A steel sleeve spins in a pair of ball bearings at up to 4,700 rpm. This part holds the inner rings on the sleeve and sets their preload.

Datum: the rear face of the rear bearing.

- Sleeve: external thread M24 × 1, from the datum to 6 mm behind it.
- Bearing: 25 bore, 37 outside. The inner ring's face ends at 28.8 mm diameter; nothing beyond may be touched.
- Round the part: a fixed ring of 33.5 mm bore.
- Behind it: a fixed face 7 mm from the datum.
- Thrust along the axis: 2.45 kN at peak, in both directions.
- It is tightened from behind with a key, before the fixed face is fitted.
- Greased, closed housing. Twenty a year.

The room is a ring 33.5 across and 7 deep, and everything round it stands still. I make the nut 32 across and 6 long, which leaves 0.75 mm round it and 1 mm behind.

A raised nose, 28.5 across and 0.8 high, presses on the inner ring alone. It keeps the 32 mm face 0.8 mm clear of the bearing beyond that ring. The nose covers about 147 mm² of the ring, so 2.45 kN gives 17 MPa.

There is no room for a hexagon, so a slot 6 wide and 2 deep across the rear face takes a peg key. Turning thread and nose together from stainless 303 bar keeps the face square to the thread, which an even preload needs. It needs no plating on the fine thread.

Nothing in the nut's shape keeps it from working loose, and the sleeve spins both ways. If it backs off, the preload is lost, and after 1 mm it rubs on the fixed face. So I have it fitted with medium-strength thread lock on clean, grease-free threads. The thread lock is kept out of the bearing. Stainless slows its cure, so the sleeve stands still for the full time that the maker gives for stainless.

The model, in build123d:

```python
"""Sleeve locknut. M24 x 1, slotted for a peg key; it preloads the bearing pair.
Fitted with medium-strength thread lock on clean, grease-free threads, and cured before the sleeve runs."""

from build123d import *

LOCKNUT_H = 6


def block(xs, ys, zs, mode=Mode.ADD):
    with Locations((sum(xs) / 2, sum(ys) / 2, sum(zs) / 2)):
        Box(abs(xs[1] - xs[0]), abs(ys[1] - ys[0]), abs(zs[1] - zs[0]), mode=mode)


def spun(corners, mode=Mode.ADD):
    """Revolves corners (diameter, z) about z; a third number chamfers that corner."""
    plain = [Vector(c[0] / 2, c[1]) for c in corners]
    points = []
    for k, (corner, here) in enumerate(zip(corners, plain)):
        beside = (plain[k - 1], plain[(k + 1) % len(plain)])
        points += [here + (other - here).normalized() * corner[2] for other in beside] if len(corner) > 2 else [here]
    with BuildSketch(Plane.XZ) as half:
        Polygon(*points, align=None)
    revolve(half.sketch, Axis.Z, mode=mode)


with BuildPart() as p:
    spun([(24, 0), (28.5, 0), (28.5, 0.8), (32, 0.8), (32, LOCKNUT_H, 0.3), (24, LOCKNUT_H)])
    block((-17, 17), (-3, 3), (LOCKNUT_H - 2, LOCKNUT_H), Mode.SUBTRACT)

result = p.part
```
